A toy robot's belly glows red through a window in its front shell. Heights are from the floor, depths forward from the shell's seam.

- Window: from 24.3 to 59 mm high, 28 mm wide at the foot and 39.6 mm at the top, with corners of R 2.6 and R 4.2. The shell is 1.1 mm thick; its skin lies about 40 mm forward at the foot and 41 mm at height 54.
- Two bosses, 4.6 mm across, come back from the shell at 24 mm either side of the middle, height 45. They end at depth 26.5, where a lamp board is screwed on, with LEDs 6.5 mm either side of the middle.
- Behind the window's foot stands a round wall up to height 25, its foremost point at depth 32.9.
- A child may press with 30 N at height 33.
- Nothing may stand proud of the skin.
- 100,000 a year.

The lens has to spread light from two LEDs and carry a thumb's push without leaning on the window's thin edge. Transparent red ABS is tough enough for a toy's front, and moulding forms the optics and supports in one shot.

The pane is 1.4 mm thick and lies 0.8 mm below the skin. Its 13 lenslets rise 0.7 mm, so they still end 0.1 mm below the skin. A flange reaches 2.4 mm beyond the window behind the shell, so the lens can't come out forwards.

Two sleeves with 4.9 mm bores slip over the bosses and stand on the lamp board. The push comes 12 mm below them and would tip the lens, so a 1.1 mm rim runs back from the flange to depth 33. Its lower side meets the round wall after about 0.1 mm. The wall then takes about half of the 30 N; the other 15 N or so pass through the lamp board and its screws to the bosses, and so into the shell beside the window. Ribs tie the sleeves to this rim. The sleeves and the rim taper, so that they leave the mould.

The part in CadQuery (millimetres):

```python
"""Belly lens, lying face up: X across, Y the height from the floor, Z forward from the seam. Its lenslets lie below the skin. A rim behind the flange leads a blow to both sleeves, and its lower side meets the round wall behind it."""

import math
import cadquery as cq

WALL = 1.1  # head and body shells
DRAFT, PIN_DRAFT, SEAM_DRAFT = 1, 0.5, 1.5
CORNER_R, ROOT_R = WALL / 2, 0.3  # inside corners between walls; roots of ribs and bosses, and corners beside a seat
ROOM = 0.15
BOSS = 4.6  # for tapping screw 2.3
TRUNK = [(5, 36.6, 37.7), (20, 38.6, 39.6), (38, 40.3, 40.8), (54, 41, 41), (62, 41, 39.6), (72, 40.7, 35.2), (84, 39.9, 32), (100, 37.3, 28.6), (114, 34.3, 25.6), (128, 30.8, 22)]  # height, half width, depth
TRUNK_FULL = 4  # 2 would be an ellipse
BELLY_LOW, BELLY_TOP, BELLY_LOW_W, BELLY_TOP_W = 24.3, 59, 28, 39.6
LENSLETS, LENSLET_H = [(53, 4, 7.4), (43, 4, 6.8), (33, 5, 5)], 0.7  # rows: height, count, pitch
BELLY_SUNK, BELLY_T, BELLY_RIM_Z = 0.8, 1.4, 33  # the lens's face below the skin, its wall, and the end of the rim behind it
BELLY_BOARD_Y = 45
BELLY_BOARD_Z = 26.5
BELLY_HOLE_X = 24
FRONT = 45  # ahead of all skins


def slope(angle):
    return math.tan(math.radians(angle))


def polar(r, angle):
    return r * math.cos(math.radians(angle)), r * math.sin(math.radians(angle))


def post(at, z0, z1, d, draft=PIN_DRAFT):
    """A boss or core pin along Z: d across at z0, narrowing toward z1 by the draft."""
    length = z1 - z0
    cone = cq.Solid.makeCone(d / 2, d / 2 - length * slope(draft), length, cq.Vector(*at, z0), cq.Vector(0, 0, 1))
    return cq.Workplane(obj=cone)


def trunk_row(y):
    """Half width and depth at height y, on curves that never overshoot the rows."""
    k = min(max(sum(row[0] <= y for row in TRUNK) - 1, 0), len(TRUNK) - 2)
    step = TRUNK[k + 1][0] - TRUNK[k][0]
    t, sizes = (y - TRUNK[k][0]) / step, []
    for i in (1, 2):
        rates = [(b[i] - a[i]) / (b[0] - a[0]) for a, b in zip(TRUNK, TRUNK[1:])]
        rates = [rates[0], *(2 * p * q / (p + q) if p * q > 0 else 0 for p, q in zip(rates, rates[1:])), rates[-1]]
        sizes.append((1 + 2 * t) * (1 - t) ** 2 * TRUNK[k][i] + t * (1 - t) ** 2 * step * rates[k] + t * t * (3 - 2 * t) * TRUNK[k + 1][i] + t * t * (t - 1) * step * rates[k + 1])
    return sizes


def trunk_section(y, inset):
    """Half a level section: a full oval that leans in from the seam."""
    w, depth = (size - inset * math.hypot(1, (above - below) / 2) for size, above, below in zip(trunk_row(y), trunk_row(y + 1), trunk_row(y - 1)))
    points = []
    for angle in (0, 18, 32, 45, 58, 72, 90, 108, 122, 135, 148, 162, 180):
        c, s = polar(1, angle)
        r = (abs(c) ** TRUNK_FULL + abs(s) ** TRUNK_FULL) ** (-1 / TRUNK_FULL)
        points.append(cq.Vector(r * c * (w - r * s * depth * slope(SEAM_DRAFT)), y, r * s * depth))
    ways = [cq.Vector(-slope(SEAM_DRAFT), 0, way) * (depth * math.radians(1)) for way in (1, -1)]
    curve = cq.Edge.makeSpline(points, tangents=ways, parameters=[0, 18, 33, 47, 61, 76, 94, 112, 127, 141, 155, 170, 188], scale=False)
    return cq.Wire.assembleEdges([curve, cq.Edge.makeLine(points[-1], points[0])])


def trunk(inset):
    """The front half of the body as a solid, set in from its skin."""
    low, high = TRUNK[0][0], TRUNK[-1][0]
    return cq.Workplane(obj=cq.Solid.makeLoft([trunk_section(low + (high - low) * k / 20, inset) for k in range(21)]))


def surface(body, x, y):
    """Z of a front half's skin."""
    line = cq.Edge.makeLine(cq.Vector(x, y, 10), cq.Vector(x, y, 60))
    return max(vertex.Z for vertex in line.intersect(body.val()).Vertices())


def belly_outline(grow=0):
    """The window's outline, grown on all sides."""
    lean = (BELLY_TOP_W - BELLY_LOW_W) / 2 / (BELLY_TOP - BELLY_LOW)
    low = BELLY_LOW_W / 2 + grow * (math.hypot(1, lean) - lean)
    top = BELLY_TOP_W / 2 + grow * (math.hypot(1, lean) + lean)
    y0, y1 = BELLY_LOW - grow, BELLY_TOP + grow
    return (
        cq.Sketch()
        .polygon([(-low, y0), (low, y0), (top, y1), (-top, y1), (-low, y0)])
        .vertices("<Y")
        .fillet(2.6 + grow)
        .reset()
        .vertices(">Y")
        .fillet(4.2 + grow)
        .reset()
    )


def belly(grow, z0, draft=0):
    """The grown outline drawn forward from z0, narrowing by the draft."""
    plane, length = cq.Workplane("XY", origin=(0, 0, z0)), FRONT - z0
    if not draft:
        return plane.placeSketch(belly_outline(grow)).extrude(length)
    end = belly_outline(grow - length * slope(draft)).moved(cq.Location(cq.Vector(0, 0, length)))
    return plane.placeSketch(belly_outline(grow), end).loft()


BELLY_BOSSES = [(s * BELLY_HOLE_X, BELLY_BOARD_Y) for s in (1, -1)]

behind, back = WALL + ROOM, BELLY_SUNK + BELLY_T
face, core = trunk(BELLY_SUNK), trunk(behind + 0.6)
spots = [((k - (count - 1) / 2) * pitch, y, pitch - 0.8) for y, count, pitch in LENSLETS for k in range(count)]

flange = (
    cq.Workplane("XY", origin=(0, BELLY_BOARD_Y, 30))
    .slot2D(2 * BELLY_HOLE_X + 8.4, 8.4)
    .extrude(FRONT - 30)
    .union(belly(2.4, 30))
    .intersect(trunk(behind))
    .cut(trunk(back + 0.3))
)
window = belly(-0.1, 30).intersect(face).cut(core)
rim = belly(1.8, BELLY_RIM_Z, -PIN_DRAFT).cut(belly(0.7, BELLY_RIM_Z - 1, PIN_DRAFT)).intersect(core)

# two ribs tie each sleeve to the rim
right, left = (post(at, BELLY_BOARD_Z, FRONT, 6.9, -DRAFT) for at in BELLY_BOSSES)
sleeves = right.union(left)
root = 0.55 + (FRONT - BELLY_RIM_Z) * slope(PIN_DRAFT)
for dy in (-2.2, 2.2):
    ribs = (
        cq.Workplane("YZ", origin=(0, BELLY_BOARD_Y + dy, 0))
        .polyline([(-0.55, BELLY_RIM_Z), (0.55, BELLY_RIM_Z), (root, FRONT), (-root, FRONT)])
        .close()
        .extrude(BELLY_HOLE_X, both=True)
    )
    sleeves = sleeves.union(ribs)
sleeves = sleeves.cut(belly(1.2, BELLY_RIM_Z - 1)).intersect(core)

lens = flange.union(window).union(rim)

# inside corners: around the window in front, and on both sides of the rim behind
skins = lens.faces().vals()
loops = [wire for skin in skins if skin.Center().z > BELLY_RIM_Z + 1 for wire in skin.innerWires()]
window_back = min(sorted(skins, key=lambda skin: skin.Area())[-2:], key=lambda skin: skin.Center().z)
loops.append(window_back.outerWire())
lens = lens.newObject([edge for loop in loops for edge in loop.Edges()]).fillet(ROOT_R)

pane = belly(-1.3, 30).intersect(trunk(back)).faces(">Z").edges().fillet(CORNER_R)
lens = lens.cut(pane)

for x, y, d in spots:
    z, r = surface(face, x, y), (d * d / 4 + LENSLET_H**2) / (2 * LENSLET_H)
    ball = cq.Workplane(cq.Plane((x, y, z + LENSLET_H - r), (0, 0, -1), (1, 0, 0))).sphere(r)
    ahead = cq.Workplane("XY", origin=(x, y, z - 0.5)).box(40, 40, 40, centered=(True, True, False))
    lens = lens.union(ball.intersect(ahead))

lens = lens.union(sleeves)
for at in BELLY_BOSSES:  # where the lens slips over the bosses of its board
    lens = lens.cut(post(at, BELLY_BOARD_Z - 1, FRONT, BOSS + 2 * ROOM, -0.7))

result = lens
```
